- Covers the belt drive beside a steered wheel, to keep fingers and loose cables out.
- Datum: the outer face of a 12 mm aluminium plate, at the wheel shaft's centre.
- Large pulley on the wheel shaft: 32.7 mm radius over the belt, whose near edge runs 6 mm out from the plate.
- Small pulley on the motor shaft, 111.4 mm higher and adjustable by 1 mm each way: 17.8 mm radius over its flange.
- Round the motor shaft, four screw heads of 9.5 mm diameter stand on a 44 mm circle and move with the motor.
- Shafts and hubs stand 31 mm out from the plate.
- The plate ends in a 28 mm radius round the wheel shaft.
- Fixing is possible between the belt's runs, on the centre line 45 and 72 mm up.
- Light knocks only. 30 needed a year.

Thirty deep, thin-walled caps a year don't justify a mould, so they are sintered in PA12 with 2 mm walls.

The outline is a loop round two circles. At the wheel end the inside radius is 34.7 mm, 2 mm clear of the belt. At the motor end the screw heads decide: 22 + 4.75 + 1 mm of shift is 27.75 mm, so the inside radius is 28 mm.

The room is 32 mm deep, 1 mm more than the shafts need, and the cap is 34 mm deep in all.

Two 12 mm bosses run down between the belt's runs. Their screw heads sink 26 mm, which leaves 8 mm of plastic under them, so short M4 x 16 screws do.

Round a plate's end of 28 mm radius the cap overhangs and leaves a slit of about 6.7 mm. There the guard misses its purpose: a thin cable or a fingertip gets in, and the belt runs onto its pulley only 6 mm behind, where a slit of 6 to 8 mm wants 20 mm (ISO 13857). A lip inside the cap can't close the slit, because the cap has to pass over the belt at 32.7 mm radius. So the plate's designer is asked to make its end 37 mm in radius instead of 28. The cap, 36.7 mm in outside radius there, then stands on the plate all round and leaves no slit. It is fitted only to a plate with that larger end.

The part in FreeCAD (millimetres):

```python
"""Wheel guard."""

import math
import FreeCAD as App
import Part
from FreeCAD import Vector

CLEAR = {3: 3.4, 4: 4.5, 5: 5.5, 6: 6.6, 8: 9}
COUNTERBORE = {3: 6.5, 4: 8, 5: 10, 6: 11}
BELT_PITCH = 5
BELT_T = 1.5
WHEEL_TEETH = 40
WHEEL_BELT_CENTRES = 111.4
GUARD_WALL = 2
GUARD_DEPTH = 34
GUARD_GRIP = 8
WHEEL_GUARD_Y = (45, 72)
GEARHEAD_PCD = 44

WHEEL_GUARD_HOLES = [Vector(0, y, 0) for y in WHEEL_GUARD_Y]


def drill(shape, pattern, d, depth):
    tools = [Part.makeCylinder(d / 2, depth, p - Vector(0, 0, depth)) for p in pattern]
    return shape.cut(tools)


def counterbore(shape, pattern, m, head, depth):
    shape = drill(shape, pattern, CLEAR[m], depth)
    return drill(shape, pattern, COUNTERBORE[m], head)


def pulley_r(teeth):
    return teeth * BELT_PITCH / (2 * math.pi) - 0.61


def loop(r0, r1, centres, z0, z1):
    """The outline round two wheels, the second one up along y."""
    lean = math.asin((r0 - r1) / centres)
    low, high = (
        [Vector(s * r * math.cos(lean), y + r * math.sin(lean), z0) for s in (-1, 1)]
        for r, y in ((r0, 0), (r1, centres))
    )
    outline = Part.Wire([
        Part.Arc(low[0], Vector(0, -r0, z0), low[1]).toShape(),
        Part.LineSegment(low[1], high[1]).toShape(),
        Part.Arc(high[1], Vector(0, centres + r1, z0), high[0]).toShape(),
        Part.LineSegment(high[0], low[0]).toShape(),
    ])
    return Part.Face(outline).extrude(Vector(0, 0, z1 - z0))


def belt_guard(teeth, motor_r, centres, holes):
    """A cap over a belt drive, open at z = 0, with its screws between the belt's runs."""
    wheel_r = pulley_r(teeth) + BELT_T + 2
    guard = loop(wheel_r + GUARD_WALL, motor_r + GUARD_WALL, centres, 0, GUARD_DEPTH)
    guard = guard.cut(loop(wheel_r, motor_r, centres, 0, GUARD_DEPTH - GUARD_WALL))
    posts = [Part.makeCylinder(COUNTERBORE[4] / 2 + GUARD_WALL, GUARD_DEPTH, p) for p in holes]
    guard = guard.multiFuse(posts).removeSplitter()
    tops = [p + Vector(0, 0, GUARD_DEPTH) for p in holes]
    return counterbore(guard, tops, 4, GUARD_DEPTH - GUARD_GRIP, GUARD_DEPTH)


def make_wheel_guard():
    return belt_guard(WHEEL_TEETH, GEARHEAD_PCD / 2 + 6, WHEEL_BELT_CENTRES, WHEEL_GUARD_HOLES)


result = make_wheel_guard()
Part.show(result)
```
